Two plates in a very small gearbox must stay parallel and 4.4 mm apart, and this part, used twice, sets that distance. It goes over a 2.49 mm stem that already locates both plates, and an M1.6 screw in the stem's end squeezes it with up to 250 N; from the stem's axis, the tips of the nearest gear wheel come within 1.77 mm. It is laid in by hand, lives in light grease indoors, and 400,000 are needed a year.

Length is what counts here, because a difference between the two sleeves tilts the plate and the gear axes with it. A plain ring turned from free-cutting brass bar holds its length and has square ends.

The outside is 3.2 mm, which leaves 0.17 mm to the gear wheel. The bore is 2.55 mm, loose on the stem, so the sleeve drops on by hand and leaves the locating to the stem. That makes the wall 0.325 mm. One end has a 0.1 mm lead-in, which narrows the seat there to 2.1 mm². The screw's 250 N then presses with about 120 MPa, which hard-drawn brass bears. Tumbling takes off the burrs that would hold the plates apart.

The model, in FreeCAD:

```python
"""Spacer sleeve."""

import FreeCAD as App
import Part
from FreeCAD import Vector

LEAD_IN = 0.1
FRONT_BAY = 4.4
STEM_HOLE = 2.5
SLEEVE_D = 3.2
SLIP = 0.05  # play of pieces that are laid together by hand


def half_section(points):
    """A closed half section of (radius, z), to revolve about z."""
    corners = [Vector(r, 0, z) for r, z in points]
    return Part.Face(Part.makePolygon(corners + corners[:1]))


def ring_profile(outer, bore, length):
    """A ring whose bore has a lead-in at z = 0."""
    r = bore / 2
    return half_section([(r, LEAD_IN), (r + LEAD_IN, 0), (outer / 2, 0), (outer / 2, length), (r, length)])


SLEEVE_BORE = STEM_HOLE + SLIP

sleeve = ring_profile(SLEEVE_D, SLEEVE_BORE, FRONT_BAY).revolve(Vector(0, 0, 0), Vector(0, 0, 1), 360)

result = sleeve
Part.show(result)
```
